A flat trip bar, 3 thick and 19 high, turns when a striker hits it with 73 N near its right end, but its nearest bearing is 162 away. The bar's end needs a bearing of its own, 400 a year, for a 6.03 pin that projects to the right from an ear on the bar. From the pin's axis, a platform's upright rear face lies 21 in front, with two M5 threads 38 and 60 below; they sit 13 to the left of the ear's outer face. The bar turns up to 24°, indoors.

First, whether it is needed: as a cantilever of 162 the bar would bend by 73 × 162³ / (3 × 205,000 × 44.5) = 11 mm under the striker, and would hardly turn. So the pin needs support right beside the blow.

An angle bracket reaches it most simply. A foot 40 high is screwed on the platform's rear face. One bend leads to a leg that passes 0.6 outside the ear and rises to a round head, 19 wide, with a 6.1 hole. The striker pushes in the plane of the leg, where it is stiff. The foot takes the twist, in 2.28 sheet: 3 × 73 × 49 / (40 × 2.28²) = 52 MPa of shear.

S235 is laser-cut and bent once. The bearing hole is finished after bending, located from the foot, since the bend's error would otherwise shift the pin. Zinc plating protects it.

CAD program (OpenSCAD, mm):

```openscad
// Trip steady. A third bearing behind the striker, without which the flat bar would bend and not turn.

$fn = 96;
eps = 0.01;

GA13 = 2.28;
CLEAR = 5.5;  // M5
PLAY = 0.3;
DECK_BACK = -232;
TRIP_SHAFT = [-211, 309];
TRIP_BAR_HALF = 226;
TRIP_BAR_H = 19;
STEADY_X = TRIP_BAR_HALF + 2 * PLAY;
STEADY_Z = [240, 280];
STEADY_SCREWS_XZ = [for (z = [249, 271]) [213, z]];
POST_D = 6;

// The origin is on the pin's axis, at the inner face of the steady; x points right, y to the rear, z up.
low = STEADY_Z[0] - TRIP_SHAFT[1];
high = STEADY_Z[1] - TRIP_SHAFT[1];
back = DECK_BACK - TRIP_SHAFT[0];
r = TRIP_BAR_H / 2;
root = back + 3 * GA13;
foot_end = STEADY_SCREWS_XZ[0][0] - 9 - STEADY_X;

function xy(p) = [p[0], p[1]];
function unit(v) = v / norm(v);

// The points of one corner, rounded between its neighbours.
function corner(before, p, after, radius) =
    let (
        a = unit(before - p),
        b = unit(after - p),
        half = acos(a * b) / 2,
        centre = p + unit(a + b) * radius / sin(half),
        start = p + a * radius / tan(half) - centre,
        from = atan2(start[1], start[0]),
        sweep = -sign(cross(a, b)) * (180 - 2 * half),
        steps = ceil($fn * abs(sweep) / 360)
    )
    [for (i = [0:steps])
        centre + radius * [cos(from + sweep * i / steps), sin(from + sweep * i / steps)]];

// A closed outline; a point's third value is the radius of that corner.
module outline(points) {
    n = len(points);
    polygon([
        for (i = [0:n - 1])
            let (p = points[i])
            each len(p) < 3
                ? [p]
                : corner(xy(points[(i + n - 1) % n]), xy(p), xy(points[(i + 1) % n]), p[2])
    ]);
}

// The foot on the platform's rear face, bent to the rear as far as the root of the plate.
module foot() {
    translate([0, 0, low])
        linear_extrude(high - low)
            outline([
                [foot_end, back],
                [GA13, back, 2 * GA13],
                [GA13, root],
                [0, root],
                [0, back + GA13, GA13],
                [foot_end, back + GA13]
            ]);
}

// The plate that carries the pin, drawn in y and z.
module plate() {
    rotate([90, 0, 90])
        linear_extrude(GA13)
            union() {
                circle(r);
                outline([
                    [root - eps, low],
                    [-r, low, 3],
                    [r, high, 10],
                    [r, 0],
                    [-r, 0],
                    [-r, high, 3],
                    [root - eps, high]
                ]);
            }
}

difference() {
    union() {
        foot();
        plate();
    }

    translate([-eps, 0, 0])
        rotate([0, 90, 0])
            cylinder(d = POST_D + 0.1, h = GA13 + 2 * eps);

    for (p = STEADY_SCREWS_XZ)
        translate([p[0] - STEADY_X, back - eps, p[1] - TRIP_SHAFT[1]])
            rotate([-90, 0, 0])
                cylinder(d = CLEAR, h = GA13 + 2 * eps);
}
```
